Each finger of our robot's gripper moves on a parallelogram, so that its pad stays parallel. You are designing the idle link; one runs on each side of the finger, and a driven crank runs parallel to it.

Start from the link's fixed pivot. The fingertip's pivot is 46 mm away. Both pivots are 3 mm steel pins that turn in the gripper's post and in the fingertip, so they must not turn in the link. The crank's pivots lie 14.5 mm beside yours, in the same plane, and its arm is 8 mm wide. The finger swings from 5° inward to 50° outward of upright.

Post and fingertip are 24 mm wide, and the gripper's cover is notched to 32 mm, so each side offers 4 mm. At full grip a link carries up to 400 N along its length. We use 320 a year.

A flat bar with two holes is quickest cut by laser. I use 2.5 mm stainless 304, which needs no coating to wear off on a hand that touches everything. Laser holes are too rough for a press fit, so both are drilled and reamed in a jig to 2.98 mm, and the pins sit tight.

The width is set by the crank. With the finger 50° open, the two centre lines are only 14.5 × cos 50° = 9.3 mm apart. At 8 mm wide, link and crank still clear each other by 1.3 mm.

Beside a hole 5 × 2.5 mm of metal is left, so 400 N gives 32 MPa, and the pin presses on its hole with 53 MPa. With 0.5 mm of air to the post, the link ends 1 mm inside the cover's notch.

CAD program (CadQuery, mm):

```python
"""Finger link."""

import cadquery as cq

TIGHT = 0.02  # taken off a hole into which a pin is pressed
FINGER_LINK = 46
LINK_T = 2.5
LINK_W = 8
PIN_D = 3


def make_finger_link():
    return (
        cq.Workplane("XY")
        .center(FINGER_LINK / 2, 0)
        .slot2D(FINGER_LINK + LINK_W, LINK_W)
        .rarray(FINGER_LINK, 1, 2, 1)
        .circle((PIN_D - TIGHT) / 2)
        .extrude(LINK_T)
    )


result = make_finger_link()
```
